Between a motor's housing and the terminal box on top of it, water must stay out and the power leads must not chafe. The datum is the middle of the box's square part; x runs rearward.
- Box underside: a 40 mm square; a duct 26 mm wide reaching x = 50 mm; feet 48 mm wide from x = 16 to 42 mm.
- M3 screws pass on a 29.4 mm square, and at x = 23.5 and 37.5 mm, 20 mm each side.
- The clamped joint is 0.8 mm thick.
- An earth lug lies on bare metal at x = 5 mm, 2 mm to one side.
- Three leads rise through a milled opening in the housing, 15 × 19 mm with 3.5 mm corners, centred at x = 39.5 mm. The wall there is 5.5 to 6.8 mm thick, and its edges are sharp.
- Oil mist, water jets, about 95 °C.
- 20,000 a year.

Two jobs meet at one joint, so one piece does both: a flat seal with a grommet grown from its underside. A sheet cut on a die could not have the grommet, so it is moulded, in nitrile for the oil.

The flat part is 1 mm thick and is squeezed to 0.8 mm. It follows the box's outline and stands 0.7 mm out, except at the feet's front and rear ends, where it is flush. A small shift in assembly still leaves the box's edge on rubber, save for a sliver of the feet, which lie outside the seal.

The grommet lines the opening with a wall of 1 mm and reaches 5.5 mm down, through most of the housing's thickness. It keeps the leads about 1 mm off the opening's upper edge and the wall that it covers. But where the housing is 6.8 mm thick, the grommet ends 1.3 mm short of the sharp lower edge, and a slanting lead can chafe there. So the housing's designer is asked to round that edge to 0.5 mm, all round the opening, before the stator goes in; a longer grommet would meet the stator, which lies 6 mm down at the opening's front. The stator reaches 2 mm into the opening there, so its sharp steel edge stands 0.9 mm past the grommet's inside, and a slack lead can chafe on it too. The leads' designer is therefore asked for a heat-shrink sleeve on each lead, 20 mm long, with its middle where the lead passes the stator's edge. One degree of draft helps it out of the mould and into the opening. The model shows the gasket alone; the rounded edge and the sleeves belong to the housing and the leads, and without both of them the leads can still chafe.

A 29.2 mm hole leaves the housing bare under the connector, so the earth lug meets metal. Eight 3.2 mm holes pass the screws.

CAD program (OpenSCAD, mm):

```openscad
// Box gasket.

$fn = 96;
eps = 0.01;

POWER_X = 75;
DRAFT = 1;
BOX_W = 40;
BOX_R = 4.5;
DUCT_W = 26;
DUCT_L = 50;
FOOT_W = 48;
FOOT_X = [23.5, 37.5];
FOOT_Y = 20;
WINDOW_X = 114.5;
WINDOW_L = 15;
WINDOW_W = 19;
WINDOW_R = 3.5;
GROMMET_L = 5.5;
GASKET_T = 1;
GASKET_LIP = 0.7;
SHELL_HOLES = 29.4;
PANEL_HOLE = 29.2;

function square_of(pitch, x = 0) =
    [for (p = [[-1, -1], [1, -1], [1, 1], [-1, 1]]) [x + p[0] * pitch / 2, p[1] * pitch / 2]];

SHELL_BOLTS = square_of(SHELL_HOLES);
FOOT_BOLTS = [for (x = FOOT_X, y = [-FOOT_Y, FOOT_Y]) [x, y]];

module rounded_rectangle(l, w, r) {
    offset(r = r) square([l - 2 * r, w - 2 * r], center = true);
}

// Cuts through the gasket's sheet.
module holes(points, d) {
    for (p = points)
        translate([p[0], p[1], -eps]) cylinder(h = GASKET_T + 2 * eps, d = d);
}

// The drafted window from z = bottom to z = top; it has its nominal size, less the inset, at z = level.
module lead_window(level, bottom, top, inset = 0) {
    function radius(z) = WINDOW_R - inset + (z - level) * tan(DRAFT);

    translate([WINDOW_X - POWER_X, 0, bottom])
        hull()
            for (x = [-1, 1], y = [-1, 1])
                translate([x * (WINDOW_L / 2 - WINDOW_R), y * (WINDOW_W / 2 - WINDOW_R), 0])
                    cylinder(h = top - bottom, r1 = radius(bottom), r2 = radius(top));
}

// Where the power box stands on the housing.
module box_outline(lip = 0) {
    rounded_rectangle(BOX_W + 2 * lip, BOX_W + 2 * lip, BOX_R + lip);
    translate([DUCT_L / 2, 0])
        rounded_rectangle(DUCT_L + 2 * lip, DUCT_W + 2 * lip, 2 + lip);
    translate([(FOOT_X[0] + FOOT_X[1]) / 2 - 1.5, 0])
        rounded_rectangle(FOOT_X[1] - FOOT_X[0] + 12, FOOT_W + 2 * lip, 4 + lip);
}

module gasket() {
    difference() {
        union() {
            linear_extrude(GASKET_T) box_outline(GASKET_LIP);
            lead_window(0, -GROMMET_L, GASKET_T / 2);  // a grommet that lines the lead window
        }
        lead_window(GASKET_T, -GROMMET_L - eps, GASKET_T + eps, inset = GASKET_T);
        holes([[0, 0]], PANEL_HOLE);
        holes(concat(SHELL_BOLTS, FOOT_BOLTS), 3.2);
    }
}

gasket();
```
